A quadcopter's deck closes the body from above and carries the battery. Positions in mm from the body's centre, x left, y aft. 150 are needed a year.

- Strut tabs 8.9 × 4 at (±24.5, −129.4), (±47.4, −49.5), (±44.1, 48.7), (±15.2, 126.7), headed 0.2°, −32.2°, 36.5°, 4.1° from +x, mirrored on the right; each pushes inward with 103 N.
- M3 posts at (±23.9, −121.4), (±23.9, −137.4), (±51.2, −42.4), (±42.6, −55.9), (±38.8, 54.8), (±48.3, 41.9), (±17, 117.5), (±16, 135.5).
- Camera hoops, M2, at (±13.25, −191.8), (±13.25, −183.8); the camera rises past the deck back to y −193.4, 15 wide.
- Action camera holder: M3 press nuts, 4.2 shank, at (±13.7, −177), (±13.7, −149).
- Two antenna sockets, 6.35 thread, at (±50, −32).
- Battery: 0.9 kg, pressing with 68 N, held by 25 mm webbing at three places along the deck.
- Battery pad: rubber, 45 wide, 194 long, 2 thick, glued on top about the body's centre; its openings match the deck's.

The deck is loaded in its own plane by the struts and from above by the battery, so a flat 2.5 mm sheet of phenolic laminate, routed in one set-up, does both jobs at low cost.

Six strap slots, 30.5 × 4.5 mm, lie at x ±27.5 mm and y −65, 0 and 65 mm. They pass 25 mm webbing freely and leave over 10 mm of plate outside them at the waist. The strut slots are 9 × 4.2 mm with corners relieved at 1.1 mm radius, so a square tab goes home after a round cutter.

Narrow windows between the strap rows save mass but leave ribs under the battery. The nose window is 14.6 mm wide, which keeps 4.3 mm beside each press-nut hole. A 7.5 mm notch in the front edge clears the camera's top when it tilts. The antenna holes are 6.5 mm.

CAD program (FreeCAD, mm):

```python
"""Top plate."""

import math
import FreeCAD as App
import Part
from FreeCAD import Vector

M3_HOLE, M2_HOLE = 3.2, 2.2
PRESS_NUT_SHANK = 4.2
PLATE_T, STRUT_T = 2.5, 4
CORNER_R = 1.1  # inside corners and slot reliefs, a little over the 2 mm burr
SHEET_PLAY = 0.2
FRONT_MOTOR, FRONT_HEADING = (167, -127), -16
REAR_MOTOR, REAR_HEADING = (157.5, 135), 20.3
V_HALF_ANGLE = 16.2
TIP_TAB_AT = (-18.7, 7.4)  # from the motor axis, along and across the heading
STRUT_SPAN = 122.5  # root tab to tip tab
ROOT_TAB = 9
NOSE_Y, NOTCH_HALF = -196, 11
NOSE_EDGE = [(NOTCH_HALF, NOSE_Y, 0.8, 0), (17, NOSE_Y, 2, 0), (20.5, -189, 6, 0.9), (22, -143.5, 5, 0), (36.5, -142.5, 4, 0), (36.5, -116, 0, 5.5)]
TAIL_EDGE = [(56.5, 38.5, 7, 0), (56, 53, 6, 5.6), (28.2, 115, 0, 0), (26, 147, 11, 0)]
TOP_WAIST = [(59.5, -53, 6, 0), (57.5, -27.5, 8, 0), (43.5, -18, 12, 1.2), (40.5, 2, 0, 3.4)]
NOSE_NOTCH, TAIL_HOLLOW = 7.5, 2.7
POST_SIDE, POST_BACK = 8, -0.6  # standoffs beside a root tab
TAIL_POSTS = [(16, 135.5), (17, 117.5)]  # the rear pair is 32 apart
STRAP_X, STRAP_PITCH, STRAP_SLOT = 27.5, 65, (30.5, 4.5)  # for 25 mm webbing
NOSE_WINDOW = (-159, 14.6, 36, 2)  # y, width, length, corner radius
TOP_MIDDLE_WINDOWS = [
    [(0, -75, CORNER_R), (-16.5, -115.5, 4), (16.5, -115.5, 4)],
    [(0, -51.5, CORNER_R), (10.7, -26, CORNER_R), (0, -14, CORNER_R), (-10.7, -26, CORNER_R)],
]
TOP_SIDE_WINDOWS = [
    [(13.7, -84, CORNER_R), (13.7, -44, CORNER_R), (5.2, -64, CORNER_R)],
    [(13.7, -8, CORNER_R), (13.7, 10, CORNER_R), (6.8, 1, CORNER_R)],
    [(6, 22.5, CORNER_R), (14, 32.5, CORNER_R), (14, 49.5, CORNER_R), (6, 40, CORNER_R)],
]
TAIL_WINDOW = (84, 25, 14, 6)
CAGE_X = 13.25
CAGE_SCREWS_Y = (-191.8, -183.8)
HOLDER_HOLES = (13.7, -177, -149)  # x, front y, rear y
SMA_AT = (50, -32)
SMA_HOLE = 6.5
SIDES = (1, -1)


def turned(point, angle, about=(0, 0)):
    c, s = math.cos(math.radians(angle)), math.sin(math.radians(angle))
    return about[0] + point[0] * c - point[1] * s, about[1] + point[0] * s + point[1] * c


class Arm:
    """One V of struts with its mount. side is +1 on the left; hand is the side of the mount, seen outward, that has the diagonal strut."""

    def __init__(self, motor, heading, side):
        self.side, self.front = side, motor[1] < 0
        self.at = (side * motor[0], motor[1])
        self.heading = heading if side > 0 else 180 - heading
        self.hand = side if self.front else -side

    def strut(self, diagonal):
        """Root tab's middle, and heading."""
        way = self.hand if diagonal else -self.hand
        tip = turned((TIP_TAB_AT[0], way * TIP_TAB_AT[1]), self.heading, self.at)
        heading = self.heading - way * V_HALF_ANGLE
        return turned((-STRUT_SPAN, 0), heading, tip), heading

    def posts(self):
        if self.front:
            tail, struts = [], [self.strut(False), self.strut(True)]
        else:
            tail, struts = [(self.side * x, y) for x, y in TAIL_POSTS], [self.strut(True)]
        return [turned((POST_BACK, s * POST_SIDE), heading, root) for root, heading in struts for s in SIDES] + tail


ARMS = [Arm(FRONT_MOTOR, FRONT_HEADING, 1), Arm(FRONT_MOTOR, FRONT_HEADING, -1),
        Arm(REAR_MOTOR, REAR_HEADING, 1), Arm(REAR_MOTOR, REAR_HEADING, -1)]
STRUTS = [arm.strut(diagonal) for arm in ARMS for diagonal in (False, True)]
POSTS = [post for arm in ARMS for post in arm.posts()]
CAGE_SCREWS = [(s * CAGE_X, y) for s in SIDES for y in CAGE_SCREWS_Y]
HOLDER_SCREWS = [(s * HOLDER_HOLES[0], y) for y in HOLDER_HOLES[1:] for s in SIDES]
ANTENNAS = [(s * SMA_AT[0], SMA_AT[1]) for s in SIDES]


def left_of(v):
    return Vector(-v.y, v.x, 0)


def arc_centre(start, end, hollow):
    """The centre of an edge's arc, or None for a straight edge."""
    if not hollow:
        return None
    chord = end - start
    radius = (chord.Length ** 2 / 4 + hollow ** 2) / (2 * hollow)
    return (start + end) * 0.5 + left_of(chord).normalize() * (hollow - radius)


def direction(edge, point):
    start, end, centre = edge
    if centre is None:
        return (end - start).normalize()
    return left_of(centre - point).normalize()


def round_corner(corner, before, after, radius):
    """Start, middle and end of the arc that rounds a corner of which at least one edge is straight."""
    turn = 1 if direction(before, corner).cross(direction(after, corner)).z > 0 else -1
    line, other = (before, after) if before[2] is None else (after, before)
    along = direction(line, corner)
    base = corner + left_of(along) * (turn * radius)
    if other[2] is None:
        normal = left_of(direction(other, corner))
        shift = (turn * radius - (base - corner).dot(normal)) / along.dot(normal)
    else:
        reach = (other[0] - other[2]).Length + turn * radius
        offset = base - other[2]
        b = offset.dot(along)
        root = math.sqrt(b * b - offset.dot(offset) + reach * reach)
        shift = min(-b + root, -b - root, key=abs)
    middle = base + along * shift

    def touch(edge):
        start, _, centre = edge
        if centre is None:
            return middle - left_of(direction(edge, corner)) * (turn * radius)
        return centre + (middle - centre).normalize() * (start - centre).Length

    return touch(before), middle + (corner - middle).normalize() * radius, touch(after)


def contour(rows):
    """A plate from corners (x, y, radius, hollow), anticlockwise; hollow bows the edge to the next corner inward."""
    rows = [(*row, 0)[:4] for row in rows]
    points = [Vector(x, y, 0) for x, y, _, _ in rows]
    edges = [(a, b, arc_centre(a, b, row[3])) for a, b, row in zip(points, points[1:] + points[:1], rows)]
    corners = []
    for i, (point, row) in enumerate(zip(points, rows)):
        if row[2]:
            corners.append(round_corner(point, edges[i - 1], edges[i], row[2]))
        else:
            corners.append((point, point, point))
    outline = []
    for row, corner, following, edge in zip(rows, corners, corners[1:] + corners[:1], edges):
        if row[2]:
            outline.append(Part.Arc(*corner).toShape())
        start, end, centre = corner[2], following[0], edge[2]
        if centre is None:
            outline.append(Part.LineSegment(start, end).toShape())
        else:
            radius = (edge[0] - centre).Length
            middle = centre + ((start + end) * 0.5 - centre).normalize() * radius
            outline.append(Part.Arc(start, middle, end).toShape())
    return Part.Face(Part.Wire(outline)).extrude(Vector(0, 0, PLATE_T))


def both_halves(half, first_hollow, last_hollow):
    """The corners of a half outline and of its mirror image in x, with the hollows of the two edges that cross the middle."""
    hollows = [row[3] for row in half[:-1]]
    other = [(-x, y, r, h) for (x, y, r, _), h in zip(half[::-1], hollows[::-1] + [first_hollow])]
    return half[:-1] + [(*half[-1][:3], last_hollow)] + other


def windows(middle, side):
    return [contour(w) for w in middle] + [contour([(s * x, y, r) for x, y, r in w]) for w in side for s in SIDES]


def rounded_window(y, width, length, radius):
    x, dy = width / 2, length / 2
    return contour([(-x, y - dy, radius), (x, y - dy, radius), (x, y + dy, radius), (-x, y + dy, radius)])


def hole(x, y, diameter):
    return Part.makeCylinder(diameter / 2, PLATE_T, Vector(x, y, 0))


def tab_slot(length):
    """A slot for a strut's tab, with its four corners relieved."""
    width, inset = STRUT_T + SHEET_PLAY, CORNER_R * math.sqrt(0.5) - 0.02
    slot = Part.makeBox(length, width, PLATE_T, Vector(-length / 2, -width / 2, 0))
    reliefs = [hole(sx * (length / 2 - inset), sy * (width / 2 - inset), 2 * CORNER_R) for sx in SIDES for sy in SIDES]
    return slot.multiFuse(reliefs).removeSplitter()


def strap_slot(x, y):
    length, width = STRAP_SLOT
    r, h = width / 2, (length - width) / 2
    outline = Part.Wire([
        Part.LineSegment(Vector(x + r, y - h, 0), Vector(x + r, y + h, 0)).toShape(),
        Part.Arc(Vector(x + r, y + h, 0), Vector(x, y + h + r, 0), Vector(x - r, y + h, 0)).toShape(),
        Part.LineSegment(Vector(x - r, y + h, 0), Vector(x - r, y - h, 0)).toShape(),
        Part.Arc(Vector(x - r, y - h, 0), Vector(x, y - h - r, 0), Vector(x + r, y - h, 0)).toShape(),
    ])
    return Part.Face(outline).extrude(Vector(0, 0, PLATE_T))


def deck_windows():
    """The openings that the top plate and the battery pad share."""
    return windows(TOP_MIDDLE_WINDOWS, TOP_SIDE_WINDOWS) + [rounded_window(*TAIL_WINDOW)]


def body_blank(waist):
    blank = contour(both_halves(NOSE_EDGE + waist + TAIL_EDGE, NOSE_NOTCH, TAIL_HOLLOW))
    cuts = []
    for root, heading in STRUTS:
        place = App.Placement(Vector(root[0], root[1], 0), App.Rotation(Vector(0, 0, 1), heading))
        cuts.append(tab_slot(ROOT_TAB).transformed(place.toMatrix()))
    cuts += [hole(x, y, M3_HOLE) for x, y in POSTS]
    cuts += [hole(x, y, M2_HOLE) for x, y in CAGE_SCREWS]
    return blank.cut(cuts)


cuts = deck_windows()
cuts.append(rounded_window(*NOSE_WINDOW))
cuts += [strap_slot(s * STRAP_X, row * STRAP_PITCH) for s in SIDES for row in (-1, 0, 1)]
cuts += [hole(x, y, SMA_HOLE) for x, y in ANTENNAS]
cuts += [hole(x, y, PRESS_NUT_SHANK) for x, y in HOLDER_SCREWS]
plate = body_blank(TOP_WAIST).cut(cuts)

result = plate.removeSplitter()
Part.show(result)
```
